Four nested springs in a housing pull a rod that helps to lift a robot's arm. This part closes the housing, takes the springs' push and guides the rod. z = 0 is the housing's front face, outward positive; mm.
- Housing: recess 264, 8 deep; twelve M8 threads on 278, at ±11°, ±33° and ±55° about two opposite directions.
- Springs, inside diameters 200, 154, 116 and 84: they end at z −6, −11, −16 and −21, and must stay concentric.
- Their push reaches 35 kN, outward, with each full forward lean of the arm; with the arm upright it is still 14 kN.
- A bush of 62 for the rod of 50 is pressed in from inside, until it is flush with the plate's front.
- The rod's eye comes to z 36 with the arm upright. A spacer is slipped in before it for service.
- Dust and coolant splashes. Volume: 300 a year.

The springs try to push the plate off, so the screws carry the whole load: 35 / 12 = 2.9 kN each, light work for M8. They are countersunk into a rim 300 mm across and 25 mm thick, which leaves 11 mm before the eye for the service spacer.

The springs are never slack: whoever undoes these screws without the spacer in place sets the plate free under 14 kN or more. The spacer holds them only with the arm upright: in a forward lean the eye stands well clear of it. So the front face carries a warning, engraved 0.5 mm deep with capitals 6 mm high: "Springs loaded. Set arm upright and fit spacer before undoing screws." It stands beside one group of six screws, and nobody can free the plate without undoing those.

On the inside I turn a stair of four 5 mm steps, 198, 152, 114 and 82 mm across. Each spring stands on one step and is centred by the next, with 2 mm of play on the diameter. No loose seats are needed. The stair also thickens the plate to 51 mm round the bore, where the rod's bush needs length.

A 6 mm spigot finds the housing's recess. Spigot, rim and bush seat are turned in one chucking, so that the rod runs true to the housing. C45 is enough at these loads.

Unwiped, the rod would carry dust and coolant into the bush, which fills the bore up to the front face and leaves the plate no room for a wiper. So I ask the bush's designer for a groove inside the bush, 58 mm across and 5 mm wide, that starts 4 mm behind its front end, with the mouth before it opened to 54 mm. A snap-in wiper for a 50 mm rod, 8 mm long, sits in it and ends 1 mm below the face, clear of the spacer. Round the groove the bush keeps 2 mm of wall, backed by the plate, and behind it 42 mm of the bush's length in the plate still guide the rod. Until the bush has this groove, nothing wipes the rod.

The part in build123d (millimetres):

```python
"""Balancer front plate. Here z runs outward along the rod from the housing's trunnions, so the housing's front face, the brief's z = 0, is at z 292."""

import math
from collections import namedtuple
from functools import cache
from build123d import *

X, Y, Z = Vector(1, 0, 0), Vector(0, 1, 0), Vector(0, 0, 1)
FLOAT = 0.15  # comes off the spigot's diameter, as play in the housing's recess
EDGE = 0.5  # lead-in chamfer of turned pieces
CLEAR = {3: 3.4, 4: 4.5, 5: 5.5, 6: 6.6, 8: 9, 10: 11, 12: 13.5, 16: 17.5, 20: 24}
SUNK_HEAD = {6: (13.44, 3.72, 4), 8: (17.92, 4.96, 5), 10: (22.4, 6.2, 6)}  # ISO 10642: head, height, key
CAN_FRONT = 292
CAN_BORE = 260
CAN_CIRCLE = 278
CAN_ANGLES = [a + s for a in (0, 180) for s in (-55, -33, -11, 11, 33, 55)]
FRONT_D = 300
FRONT_THICK = 25
FRONT_SPIGOT = 6
BUSH_D = 62  # the rod's wiper needs a groove inside the bush, not in this plate
DISC_FACE = -180
SEAT_STEP = 5
WARNING = ["Springs loaded.", "Set arm upright and fit spacer", "before undoing screws."]
WARNING_AT, LINE_STEP = 104, 12  # the first line's distance from the rod's axis, and from line to line toward it
LETTER_SIZE, LETTER_DEEP = 8.5, 0.5  # a font size of 8.5 makes capitals 6 high
Coil = namedtuple("Coil", "outside wire active preload")
SPRINGS = {"Outer": Coil(250, 25, 8, 135), "Middle": Coil(194, 20, 10, 135), "Inner": Coil(148, 16, 13, 130), "Core": Coil(110, 13, 16, 85)}
Round = namedtuple("Round", "start outside inside", defaults=((),))  # a turned piece along z: where it starts, and each step's diameter and end
Hole = namedtuple("Hole", "at way d deep kind thread sunk", defaults=("plain", None, 0))  # kind: plain, flat (bottomed) or reamed; thread: size, pitch, depth; sunk: a countersink's diameter


def cos(degrees):
    return math.cos(math.radians(degrees))


def sin(degrees):
    return math.sin(math.radians(degrees))


def plane(at, up):
    """A plane at a point, with its x along the part's x where it can be."""
    return Plane(at, x_dir=Y if abs(up.X) > 0.9 else X - up * up.X, z_dir=up)


def ring(on, d, angles, z=0):
    """Points of a hole circle on a plane: a count, or a list of angles."""
    angles = [360 * (k + 0.5) / angles for k in range(angles)] if isinstance(angles, int) else angles
    return [on.from_local_coords((d / 2 * cos(a), d / 2 * sin(a), z)) for a in angles]


def countersunk(points, way, m, deep):
    return [Hole(p, way, CLEAR[m], deep, sunk=SUNK_HEAD[m][0]) for p in points]


def rod(at, way, d, long):
    return Solid.make_cylinder(d / 2, long, plane(at, way))


def outline(points):
    """A closed outline through (u, v), with a corner rounded where a radius follows; a list among the points is a smooth run."""
    runs = []
    for k, p in enumerate(points):
        if isinstance(p, (list, Edge)):
            runs.append(Edge.make_spline([Vector(*q) for q in p]) if isinstance(p, list) else p)
        elif len(p) == 3:
            here = Vector(*p[:2])
            end = lambda q, last: q @ last if isinstance(q, Edge) else Vector(*(q[-last] if isinstance(q, list) else q)[:2])
            a, b = ((q - here).normalized() for q in (end(points[k - 1], 1), end(points[(k + 1) % len(points)], 0)))
            half = math.radians(a.get_angle(b)) / 2
            back = p[2] / math.tan(half)
            runs.append(Edge.make_three_point_arc(here + a * back, here + (a + b).normalized() * (p[2] / math.sin(half) - p[2]), here + b * back))
        else:
            runs.append(Vector(*p))
    ends = [(r, r) if isinstance(r, Vector) else (r @ 0, r @ 1) for r in runs]
    edges = []
    for k, run in enumerate(runs):
        edges += [] if isinstance(run, Vector) else [run]
        if (ends[k][1] - (start := ends[(k + 1) % len(runs)][0])).length > 1e-5:
            edges.append(Edge.make_line(ends[k][1], start))
    return Face(Wire(edges))


def oblong(long, wide, corner, at=(0, 0)):
    return outline([(at[0] + sx * long / 2, at[1] + sy * wide / 2, corner) for sx, sy in ((1, 1), (-1, 1), (-1, -1), (1, -1))])


def prism(face, on, high):
    return Solid.extrude(on * face, on.z_dir * high)


def turned(points, on=Plane.XY):
    """A profile of (radius, height) turned about a plane's z."""
    return Solid.revolve(Plane(on.origin, x_dir=on.x_dir, z_dir=-on.y_dir) * outline(points), 360, Axis(on.origin, on.z_dir))


def contour(start, steps, sign, edge=EDGE):
    """The (radius, z) of a stepped outside (sign 1) or bore (sign -1), with a chamfer on each edge that stands out."""
    points, z = [], start
    for k, (d, end) in enumerate(steps):
        proud = [d > 0 and (not 0 <= n < len(steps) or sign * (d - steps[n][0]) > 3 * edge) for n in (k - 1, k + 1)]
        points += [(d / 2 - sign * edge, z), (d / 2, z + edge)] if proud[0] else [(d / 2, z)]
        points += [(d / 2, end - edge), (d / 2 - sign * edge, end)] if proud[1] else [(d / 2, end)]
        z = end
    return points


def lathed(piece):
    inside = contour(piece.start, piece.inside or [(0, piece.outside[-1][1])], -1)
    return turned(contour(piece.start, piece.outside, 1) + inside[::-1])


def seat_room(seat):
    return prism(oblong(*seat.size), plane(seat.at, seat.up), seat.high) if isinstance(seat.size, tuple) else rod(seat.at, seat.up, seat.size, seat.high)


def hole_room(hole):
    """A hole with its thread at the major diameter; it starts 0.5 outside the face."""
    steps = [(hole.thread[0] / 2, -0.5), (hole.thread[0] / 2, hole.thread[2]), (hole.d / 2, hole.thread[2])] if hole.thread else [(hole.d / 2, -0.5)]
    if hole.sunk:
        steps = [(hole.sunk / 2 + 0.5, -0.5), (hole.d / 2, (hole.sunk - hole.d) / 2)]
    point = 0 if hole.kind == "flat" else hole.d / 2 * math.tan(math.radians(31))
    return turned([(0, -0.5), *steps, (hole.d / 2, hole.deep), (0, hole.deep + point)], plane(hole.at, hole.way))


def machine(seats=(), holes=()):
    """Cuts seats and holes from the part that is being built."""
    for seat in seats:
        add(seat_room(seat), mode=Mode.SUBTRACT)
    for flat in (True, False):
        if rooms := [hole_room(h) for h in holes if (h.kind == "flat") == flat]:
            add(rooms, mode=Mode.SUBTRACT)


def turned_piece(piece, holes=(), cuts=()):
    with BuildPart() as part:
        add(lathed(piece))
        for cut in cuts:
            add(cut, mode=Mode.SUBTRACT)
        machine(holes=holes)
    return part.part


SPRING_SEAT = CAN_FRONT - FRONT_SPIGOT
FRONT_FACE = CAN_FRONT + FRONT_THICK
SPRING_PILOTS, SPRING_ENDS = [s.outside - 2 * s.wire - 2 for s in SPRINGS.values()], {which: (DISC_FACE + k * SEAT_STEP, SPRING_SEAT - k * SEAT_STEP) for k, which in enumerate(SPRINGS)}
FRONT_FOOT = SPRING_SEAT - len(SPRINGS) * SEAT_STEP
FRONT_PLATE = Round(FRONT_FOOT, [*[(d, top) for d, (_, top) in zip(SPRING_PILOTS, SPRING_ENDS.values())][::-1], (CAN_BORE + 4 - FLOAT, CAN_FRONT), (FRONT_D, FRONT_FACE)], [(BUSH_D, FRONT_FACE)])
FRONT_HOLES = countersunk(ring(Plane.XY, CAN_CIRCLE, CAN_ANGLES, FRONT_FACE), -Z, 8, FRONT_THICK + 2)
WARNING_ON = [Plane((WARNING_AT - k * LINE_STEP, 0, FRONT_FACE - LETTER_DEEP), x_dir=-Y, z_dir=Z) for k in range(len(WARNING))]  # the letters' floor, line by line; the part's x is up


@cache
def make_balancer_front_plate():
    letters = [prism(letter, on, LETTER_DEEP + 0.5) for line, on in zip(WARNING, WARNING_ON) for letter in Text(line, LETTER_SIZE, align=(Align.CENTER, Align.CENTER), mode=Mode.PRIVATE).faces()]
    return turned_piece(FRONT_PLATE, FRONT_HOLES, [letters])


result = make_balancer_front_plate()
```
